At the shoulder of a show figure, one structural piece must grip the roll servo and carry the twist servo below it. Both arms use it, so we need 120 a year. The datum is the roll axis with the arm hanging.

- Roll servo: a plain case 50 mm in diameter, held at mid-length. It has a 2.5 mm locating hole in that plane, pointing inboard and 32.5° above level. A bought M4 × 6 dog-point screw fits it. The fork that holds this servo has a flat face 30.5 mm inboard of the axis, and the piece turns in front of it.
- Twist servo: its flat rear face is 58 mm below the axis. It has four M3 threads on a 21 mm square, and a central stub 8 mm in diameter and 6 mm long.
- The arm's covers are joined by a 2.9 mm screw that passes 40 mm below the axis, parallel to it. Their bosses round this screw stand 14 mm apart and bear on the piece. They leave a ball of 40.8 mm radius inside.

Peak drive torque is 20 N m about the roll axis, and the same across it. The servo must come out for repair.

A slit ring grips the case without marking it, and lets it slide out once the clamp screw and the dog-point screw are loosened. Servo and piece must leave the fork first, as its face covers the dog-point screw. The bore is 50 H7 and the wall 4.5 mm, which keeps the ring 1 mm clear of the fork. The dog-point screw enters the case by 1.1 mm and so stands 6 − 1.1 − 4.5 = 0.4 mm out of the ring, which leaves it 0.6 mm. With 2 kN in the screw and friction of 0.15, the grip is about 0.15 × 2π × 2,000 × 0.025 = 47 N m, against 20; this is to be tested. The dog-point screw sets the angle.

The piece is 6061-T6, milled from two sides, bored and slit. Ring and stem are 14 mm thick. The clamping ear reaches 37.5 mm, inside the covers' ball.

The stem is 16 mm wide, with a 3.4 mm hole for the cover screw. Across that hole, 20 N m gives 20,000 / 412 = 49 MPa.

The foot is 29 × 29 × 7 mm and seats the twist servo at 58 mm. An 8.1 mm blind hole clears its stub.

The model, in CadQuery:

```python
"""Upper arm link. A slit ring about z, a stem along x, and a foot for the twist servo. z is the roll axis; with the arm hanging, x points down and y outboard."""

import math
import cadquery as cq

CLEAR = {2: 2.4, 2.5: 2.9, 3: 3.4, 4: 4.5, 5: 5.5, 6: 6.6, 8: 9}  # ISO 273 medium
LEAD_IN = 0.4
UPPER_TWIST = 100  # from shoulder to the face of the twist servo
LIMITS = {"shoulder roll": (5, 60)}
LARGE_D = 50
MEDIUM_LENGTH, MEDIUM_REAR = 42, 21
STUB_D = 8
STUB_L = 6
thick, ring, ear, screw = 14, 29.5, 37.5, 4
reach = UPPER_TWIST - MEDIUM_LENGTH
foot_t, foot_w, foot_h = 7, 29, 29
pitch = MEDIUM_REAR
cover = 40
index = 270 - sum(LIMITS["shoulder roll"]) / 2
STEM, EAR, SLIT, STUB_HOLE = 16, 18, 5, STUB_D + 0.1

ear_radius = ear - screw - 0.3  # from the ring's axis to its clamp screw
heel = reach - foot_t


def is_inner_corner(edge):
    """Where the ear and the stem leave the ring, and where the stem meets the foot."""
    c = edge.Center()
    return abs(math.hypot(c.x, c.y) - ring) < 0.01 or abs(c.x - heel) + abs(abs(c.y) - STEM / 2) < 0.01


# ring, ear, stem and the middle of the foot
part = (
    cq.Workplane("XY")
    .cylinder(thick, ring)
    .union(cq.Workplane("XY").box(EAR, ear, thick, centered=(True, False, True)))
    .union(cq.Workplane("XY").box(reach, STEM, thick, centered=(False, True, True)))
    .union(cq.Workplane("XY", origin=(heel, 0, 0)).box(foot_t, foot_w, thick, centered=(False, True, True)))
    .edges("|Z")
    .filter(is_inner_corner)
    .fillet(3.5)
)

# servo bore and slit
part = (
    part.cut(cq.Workplane("XY").cylinder(2 * thick, LARGE_D / 2))  # H7
    .edges("%CIRCLE")
    .filter(lambda e: abs(e.radius() - LARGE_D / 2) < 0.01)
    .chamfer(LEAD_IN)
    .cut(cq.Workplane("XY").box(SLIT, ear, 2 * thick, centered=(True, False, True)))
)

# full foot
part = part.union(
    cq.Workplane("XY", origin=(heel, 0, 0)).box(foot_t, foot_w, foot_h, centered=(False, True, True))
)

# clamp screw: thread on one side of the slit, clearance on the other
clamp_screw = cq.Workplane("YZ", origin=(-EAR / 2, ear_radius, 0))
part = part.cut(clamp_screw.circle(screw / 2).extrude(EAR))
part = part.cut(clamp_screw.circle(CLEAR[screw] / 2).extrude(EAR / 2))

# radial index hole
part = part.cut(
    cq.Workplane("YZ", origin=(LARGE_D / 2 - 1, 0, 0))
    .circle(4 / 2)
    .extrude(ring - LARGE_D / 2 + 2)
    .rotate((0, 0, 0), (0, 0, 1), index)
)

# cover screw and foot screws
part = part.cut(cq.Workplane("XY", origin=(cover, 0, 0)).cylinder(2 * STEM, CLEAR[3] / 2))
part = part.cut(
    cq.Workplane("YZ", origin=(heel, 0, 0))
    .rarray(pitch, pitch, 2, 2)
    .circle(CLEAR[3] / 2)
    .extrude(foot_t)
)

# blind hole for the stub, with a conical end
stub_end = reach - STUB_L - 0.2
part = part.cut(
    cq.Workplane("XY")
    .polyline([
        (stub_end - 0.3 * STUB_D, 0),
        (stub_end - 0.3 * STUB_D, 0.05),
        (stub_end, STUB_HOLE / 2),
        (stub_end + foot_t, STUB_HOLE / 2),
        (stub_end + foot_t, 0),
    ])
    .close()
    .revolve(360, (0, 0, 0), (1, 0, 0))
)

result = part
```
